The rigid pipe on top of an exposed shower valve is held by a compression joint, and this is its nut. Heights are from the end face of the valve's outlet, plus upward.

1. The outlet has a G1/2 male thread from 0 down to −9. Below it is a 27 mm collar from −11.7 to −12.7, standing on a 30.5 mm lip.
2. The pipe is 15 mm copper tube. A soft olive on it, 17.6 mm across and 7 mm long with tapered ends, lies from −2 to +5 when the joint is hand-tight.
3. From hand-tight, one full turn must crimp the olive.
4. The joint holds 10 bar.
5. A lever passes 23 mm in front of the pipe's axis.
6. A plumber tightens it with an ordinary spanner. It stays in view and should look like part of a period fitting.

Quantity: 20,000 a year.

One turn of G1/2 is 1.8 mm, so the nut's foot stands 2 mm above the lip when hand-tight. On the way down it has to pass the 27 mm collar; a 27.4 mm recess, 1.2 mm deep, swallows it.

Above the thread a cone narrows from 18 to 15.2 mm and presses the olive onto the tube. Nearly 8 mm of full thread is engaged at hand-tight, more than four turns.

For looks, the outside swells to about 32 mm and then tapers to 21.5 mm at the top. Six flats at 30 mm across cut into that curve. They show as ovals and still take a standard spanner. At its widest the nut stays well inside the lever's 23 mm.

The nut is 17.4 mm tall. It is turned from CW617N brass bar, with a relief at the end of the thread for the tool, then milled, polished and chromed.

The model, in CadQuery:

```python
"""Riser nut. Z is up from its foot, which is at -10.7 in the brief's heights when hand-tight.

RISER_END and RISER_NUT_FOOT are heights above the lever's pivot.
"""

import cadquery as cq

PLAY = 0.2  # on the diameter of pieces that are pushed together
G12 = (20.955, 1.814)  # ISO 228 G1/2
PIPE_RELIEF = 2.65
UNDERCUT = 0.3
TUBE_BORE = 15.2
OLIVE_D = 17.6
OLIVE_L = 7
OLIVE_TAPER = 2
CONE_L = 3
TAKE_UP = 2  # the nuts stand hand-tight, with room for the turn that crimps the olive
CONE_GAP, CONE_LEAD = OLIVE_L - 2 * OLIVE_TAPER, 0.5
CONE_MOUTH = OLIVE_D + CONE_LEAD * (OLIVE_D - TUBE_BORE) / CONE_L
RISER_RING_D = 27
RISER_END = 41.5
RISER_NUT_FOOT = 30.8
RISER_NUT_D = 33
RISER_NUT_AF = 30
RISER_NUT_TOP_D = 21.5
RISER_NUT_L = 17.4
RISER_NUT_RELIEF, RISER_NUT_RECESS = RISER_END + TAKE_UP - RISER_NUT_FOOT, 1.2


def section(*corners):
    """Half a section about Z from corners (diameter, z); a third value rounds the corner."""
    points = [(d / 2, z) for d, z, *_ in corners]
    sketch = cq.Sketch().polygon(points + points[:1])
    for d, z, size in (c for c in corners if len(c) == 3):
        corner = cq.selectors.NearestToPointSelector((d / 2, z, 0))
        sketch = sketch.reset().vertices(corner).fillet(size)
    return sketch.reset()


def turn(*corners):
    return cq.Workplane("XZ").placeSketch(section(*corners)).revolve(360, (0, 0, 0), (0, 1, 0))


cone, foot = RISER_END + CONE_GAP - RISER_NUT_FOOT, RISER_NUT_AF + 0.2
recess_d, undercut_d = RISER_RING_D + 2 * PLAY, G12[0] + UNDERCUT
undercut_z = RISER_NUT_RELIEF - PIPE_RELIEF

nut = turn(
    (recess_d, 0), (foot, 0, 0.3), (RISER_NUT_D, 4.8, 12), (foot + 1, 9.6, 3), (RISER_NUT_TOP_D, RISER_NUT_L, 0.5), (TUBE_BORE, RISER_NUT_L),
    (TUBE_BORE, cone + CONE_L), (CONE_MOUTH, cone - CONE_LEAD), (CONE_MOUTH, RISER_NUT_RELIEF),
    (undercut_d, RISER_NUT_RELIEF), (undercut_d, undercut_z), (G12[0], undercut_z),
    (G12[0], RISER_NUT_RECESS), (recess_d, RISER_NUT_RECESS),
)

hexagon = (
    cq.Workplane("XY", origin=(0, 0, -1))
    .polygon(6, RISER_NUT_AF, circumscribed=True)
    .extrude(RISER_NUT_L + 2)
    .rotate((0, 0, 0), (0, 0, 1), 30)
)

result = nut.intersect(hexagon)
```
